A 3.8 kg starter battery, 98 mm wide, 151 mm long and 94 mm high, rides on the vibrating deck of a mower that works on slopes of 45 degrees, and something must keep it from sliding. A strap 30 mm wide runs lengthwise over the battery, 13 mm to one side of its middle, and each of its feet takes an M6 screw into the deck, 91.5 mm before and behind the battery's middle. Battery cases vary by about 1 mm and swell with age, a foam strip squeezed to 2 mm may line the gap, and a bolted foot of the engine's stand begins 68 mm to one side of the battery's middle; we build 200 mowers a year.

The strap holds the battery down, so the tray only has to stop it sideways. On 45 degrees that is 3.8 × 9.81 × 0.707 = 26 N plus vibration, and a low frame is enough. The battery stands on the deck itself, inside the frame.

The frame is laser-cut from 5 mm S235 and needs no folding. Its opening is 102 × 155 mm, which leaves 2 mm all round for the foam and for a swollen case.

The long sides are 8 mm wide, so the frame ends 59 mm from the middle and clears the engine stand's foot by 9 mm. The ends are 25 mm wide, because the strap's feet stand on them. Two 6.6 mm holes, offset by 13 mm like the strap, let the same two screws hold strap and tray.

The part in CadQuery (millimetres):

```python
"""Starter tray."""

import cadquery as cq

SIDES = (-1, 1)
CLEAR = {3: 3.4, 4: 4.5, 5: 5.5, 6: 6.6, 8: 9, 10: 11, 12: 13.5}  # medium clearance holes
STARTER_SIZE = (98, 151, 94)
TRAY_T = 5
TRAY_PLAY = 4
STRAP_FOOT = 26
STRAP_OUT = 13  # from the starter battery's middle: with the deck raised, the strap stands beside the tie rod


width, length, _ = STARTER_SIZE
opening = (
    cq.Workplane("XY")
    .rect(width + TRAY_PLAY, length + TRAY_PLAY)
    .extrude(TRAY_T)
    .edges("|Z")
    .fillet(3)
)

result = (
    cq.Workplane("XY")
    .rect(width + TRAY_PLAY + 16, length + 2 * STRAP_FOOT + 2)
    .extrude(TRAY_T)
    .edges("|Z")
    .fillet(6)
    .cut(opening)
    .faces(">Z")
    .workplane(origin=(0, 0, 0))
    .pushPoints([(STRAP_OUT, s * (length / 2 + STRAP_FOOT / 2 + 3)) for s in SIDES])
    .hole(CLEAR[6])
)
```
